In a gas safety unit, a small electromagnet holds an armature against a spring on thermocouple current alone. Design its core. Heights are from the floor of its recess in the body.

- Recess: 9.5 mm bore, 4 mm deep. Two lips, 1.8 mm wide, are pressed in from its wall to hold the core, 3 mm up.
- Armature: flat disc, 9.5 mm across, with a 3.7 mm countersink in the middle; it lands at 12.5. It is plated with 2 µm of chrome, which is not magnetic.
- Hold 1.9 N with 3.5 ampere-turns at most, and let go when the current fades.
- Winding: 0.6 mm varnished wire, nine turns up one limb and nine down another, between 4.0 and 11 mm up. One end leaves along the axis through the floor.
- A live pin, 2.1 mm across, ends level with the floor on the axis; keep 0.3 mm clear.
- Hand push through the armature: 100 N.
- Up to 150 °C; 100,000 a year.

With so few ampere-turns the iron must lose almost nothing, so the core is one piece of sintered nickel iron, FN-5000, annealed in hydrogen. Pressing suits the volume and gives two legs on a round base without a joint. The outline has only two levels and no undercut.

The base is 9.3 mm across and 3 mm thick. The legs are half-round, 16.4 mm² each, with 1.2 mm corners that the wire can follow. The slot is 2.2 mm: two layers of wire take 1.3 mm and leave 0.9 mm between them.

The poles are ground together and lapped. Their chamfered edges keep the ground rim away from the varnish. The armature covers 21.7 mm² of them, so 1.9 N needs 0.47 T, and the legs carry only 0.31 T. The poles stay bare: the armature's chrome keeps its iron 2 µm off them, so that leftover magnetism doesn't hold it when the current fades.

A 1.5 mm hole passes the wire. Under it a tapered pocket, 3.2 mm wide and 0.8 mm deep, clears the live pin by more than 0.4 mm.

The model, in CadQuery:

```python
"""Core. stock: left on the poles for grinding."""

from math import cos, radians, sin
import cadquery as cq

THREAD_Z = 16.5
RECESS_Z = 18
CORE_D, CORE_BASE, CORE_HOLE_D = 9.3, 3, 1.5
POCKET_D, POCKET_DEPTH, POCKET_DRAFT = 3.2, 0.8, 35  # keeps the core clear of the live contact
SLOT_W, LEG_R, LEG_BACK_R, LEG_ARC = 2.2, 1.2, 5.4, 60
POLE_LAND, POLE_LEAD, POLE_LEAD_ANGLE = 0.15, 0.3, 30  # the chamfer keeps the poles' ground edges off the wire's varnish
ARMATURE_T = 1.5
STROKE = 4.5
GUIDE_Z = 20
STOP_Z = THREAD_Z + GUIDE_Z
ARMATURE_Z = STOP_Z - ARMATURE_T
POLE_Z = ARMATURE_Z - STROKE
LEG_X = SLOT_W / 2 + LEG_R
LEG_BACK_X = LEG_X - (LEG_BACK_R - LEG_R) * cos(radians(LEG_ARC / 2))
LEG_Y = (LEG_BACK_R - LEG_R) * sin(radians(LEG_ARC / 2))
stock = 0

lead_z = POLE_Z - RECESS_Z - POLE_LEAD


def leg_profile(z, corner_r):
    """Half-round leg outline at height z, with corners of radius corner_r."""
    return (
        cq.Workplane("XY", origin=(0, 0, z))
        .moveTo(LEG_X, -LEG_Y)
        .threePointArc((LEG_BACK_X + LEG_BACK_R - LEG_R, 0), (LEG_X, LEG_Y))
        .close()
        .offset2D(corner_r)
    )


# two half-round legs
leg = leg_profile(CORE_BASE, LEG_R).extrude(lead_z - CORE_BASE)
# chamfered poles
pole = leg_profile(lead_z, LEG_R - POLE_LAND).extrude(POLE_LEAD + stock, taper=POLE_LEAD_ANGLE)
legs = leg.union(pole).mirror("YZ", union=True)

pocket = cq.Workplane("XY").circle(POCKET_D / 2).extrude(POCKET_DEPTH, taper=POCKET_DRAFT)

core = (
    cq.Workplane("XY")
    .circle(CORE_D / 2)
    .extrude(CORE_BASE)
    .faces("<Z")
    .workplane()
    .hole(CORE_HOLE_D)
    .cut(pocket)
    .union(legs)
)

result = core
```
